A robot's driven wheel turns with its axle in two bearings. Please design the part that clamps one bearing's inner ring onto the end of the axle and keeps coarse dirt off it. We use eight a year.

Datum is the ring's outer face, with distances measured outward. The ring has a 17 mm bore and is 22.5 mm across its shoulder. The axle stops 0.5 mm short of the datum and has a central M5 thread, 12 mm deep. The bearing's outer ring starts at 23.1 mm diameter and stands still, so nothing that turns may touch it.

From 1 to 6 mm out, the fixed housing surrounds you with a 24 mm bore. The leg's outer face is 11 mm out, and nothing should project beyond it.

Clamping force is 4 kN. Side knocks on the wheel add 160 N. The surroundings are dusty soil and dry plants.

The cap has to press on a turning ring while passing close to a fixed housing, so it is a stepped disc, turned from 6061-T6.

The inner step is 21 mm across and 1.5 mm long. It stays within the ring's 22.5 mm shoulder and cannot touch the outer ring. Since the axle ends 0.5 mm below the ring, the screw clamps the ring and not the axle's end.

The ring's corner at its bore takes up to 1 mm off its face. With the step's edge chamfered too, at worst it bears between 19 and 20.2 mm diameter, or 37 mm². At 4 kN that is 108 MPa, well under the 276 MPa at which 6061-T6 yields.

Beyond the step the cap widens to 23 mm. Inside the 24 mm housing bore this leaves a 0.5 mm gap all round, a simple shield without friction.

The cap is 5 mm thick with a 5.5 mm hole. An M5 × 16 screw reaches 10.5 mm into the axle, and its low head stays inside the leg's face.

CAD program (FreeCAD, mm):

```python
"""Axle end cap."""

import FreeCAD as App
import Part
from FreeCAD import Vector

CLEAR = {3: 3.4, 4: 4.5, 5: 5.5, 6: 6.6, 8: 9}
LEAD_IN = 0.5


def stepped(start, *steps, lead=LEAD_IN):
    """A turned contour as (diameter, z), from steps of (diameter, end). Its outer corners are chamfered; a negative lead is for a bore."""
    points = []
    for k, (d, end) in enumerate(steps):
        first, last = (not 0 <= j < len(steps) or (d - steps[j][0]) / lead > 2 for j in (k - 1, k + 1))
        points += [(d - 2 * lead, start), (d, start + abs(lead))] if first else [(d, start)]
        points += [(d, end - abs(lead)), (d - 2 * lead, end)] if last else [(d, end)]
        start = end
    return points


END_CAP_T = 5
END_CAP = stepped(0, (21, 1.5), (23, END_CAP_T), lead=0.4)  # it clamps the bearing's inner ring and shields the bearing
END_CAP_BORE = [(CLEAR[5], 0), (CLEAR[5], END_CAP_T)]


def half_section(outside, bore=None):
    """Half the section of a round piece, from its contours; without a bore it is solid."""
    inside = [(0, outside[0][1]), (0, outside[-1][1])] if bore is None else bore
    points = [Vector(d / 2, 0, z) for d, z in outside + inside[::-1]]
    return Part.Face(Part.makePolygon(points + points[:1]))


outside = END_CAP
bore = END_CAP_BORE

piece = half_section(outside, bore).revolve(Vector(0, 0, 0), Vector(0, 0, 1), 360)

result = piece
Part.show(result)
```
